The mesh bag on a pool cleaner stands up in the water only if its top is held. The supply hose passes close by, and this part ties the bag to it.
- Hose: soft PVC, 20 mm outside, 15 mm bore, under pressure in use. The part slides along it by hand when the hose is off, and then stays where it is put.
- Bag: a loop of webbing, 10 mm wide and 1.2 mm thick, open 12.4 mm across. Held flat beside the hose, its near side has its inner face 12.4 mm from the hose's axis.
- The owner takes the loop off to empty the bag, without tools, and it must not float off by itself.
- Load: a full bag weighs 3 N under water and may pull in any direction.
- Chlorine and sun. 40,000 a year.

The part needs a grip on the hose and something to hang the loop on, so it is a ring with a tab, in one ASA moulding.

The ring is 14 mm long. Its bore is 19.8 mm at the middle and opens toward both ends, so it squeezes the 20 mm hose lightly, slides on from either side, and grips harder when pressure swells the hose.

The tab is 12 mm wide and stands 45 mm up from the ring's middle, 2 mm off the hose, which leaves a gap for the webbing. With the loop about 29 mm above the ring, 3 N bends the tab's root with under 4 MPa. At the tip a hook points toward the hose and leaves 0.6 mm. The webbing passes only when the owner presses it into the soft hose, so it doesn't float off. A slide in the mould forms the hook's underside.

The model, in FreeCAD:

```python
"""Bag tie."""

import math
import FreeCAD as App
import Part
from FreeCAD import Vector

LEADER_D = 20
TIE_TAB = 42
TIE_TAB_X, TIE_HOOK = 12, 3


def rectangle(u0, v0, u1, v1, radius, z):
    """A wire at height z, with rounded corners."""
    a0, b0, a1, b1 = u0 + radius, v0 + radius, u1 - radius, v1 - radius
    up = Vector(0, 0, 1)
    return Part.Wire([
        Part.makeLine(Vector(a0, v0, z), Vector(a1, v0, z)),
        Part.makeCircle(radius, Vector(a1, b0, z), up, 270, 360),
        Part.makeLine(Vector(u1, b0, z), Vector(u1, b1, z)),
        Part.makeCircle(radius, Vector(a1, b1, z), up, 0, 90),
        Part.makeLine(Vector(a1, v1, z), Vector(a0, v1, z)),
        Part.makeCircle(radius, Vector(a0, b1, z), up, 90, 180),
        Part.makeLine(Vector(u0, b1, z), Vector(u0, b0, z)),
        Part.makeCircle(radius, Vector(a0, b0, z), up, 180, 270),
    ])


def drafted(u0, v0, u1, v1, radius, start, end, angle):
    """A prism that has the given outline at start and narrows toward end."""
    inset = abs(end - start) * math.tan(math.radians(angle))
    wide = rectangle(u0, v0, u1, v1, radius, start)
    narrow = rectangle(u0 + inset, v0 + inset, u1 - inset, v1 - inset, radius - inset, end)
    return Part.makeLoft([wide, narrow], True, True)


def turned(profile):
    """A solid of revolution from (radius, height) corners."""
    points = [Vector(r, 0, z) for r, z in profile]
    face = Part.Face(Part.makePolygon(points + points[:1]))
    return face.revolve(Vector(0, 0, 0), Vector(0, 0, 1), 360)


bore = LEADER_D / 2 - 0.1
ring = turned([(0, -7), (13.4, -7), (13.7, 0), (13.4, 7), (0, 7)])
rims = [e for e in ring.Edges if abs(abs(e.CenterOfMass.z) - 7) < 1e-4]
ring = ring.makeFillet(1, rims)
tab = drafted(TIE_TAB_X, -6, TIE_TAB_X + 3.6, 6, 1, 0, TIE_TAB + TIE_HOOK, 0.6)
# hook that keeps the bag's loop on the tab
hook = [(TIE_TAB_X + 1.5, TIE_TAB), (TIE_TAB_X - 1.4, TIE_TAB), (TIE_TAB_X - 1.4, TIE_TAB + 0.8), (TIE_TAB_X + 0.8, TIE_TAB + TIE_HOOK), (TIE_TAB_X + 1.5, TIE_TAB + TIE_HOOK)]
hook = [Vector(x, -4, z) for x, z in hook]
hook = Part.Face(Part.makePolygon(hook + hook[:1])).extrude(Vector(0, 8, 0))
root = drafted(TIE_TAB_X, -6, TIE_TAB_X + 3.6, 6, 1, 0, -7, 0.6)

tie = ring.multiFuse([tab, hook, root]).removeSplitter()
tie = tie.cut(turned([(0, -7), (bore + 0.7, -7), (bore + 0.1, -6), (bore, 0), (bore + 0.1, 6), (bore + 0.7, 7), (0, 7)]))

result = tie.removeSplitter()
Part.show(result)
```
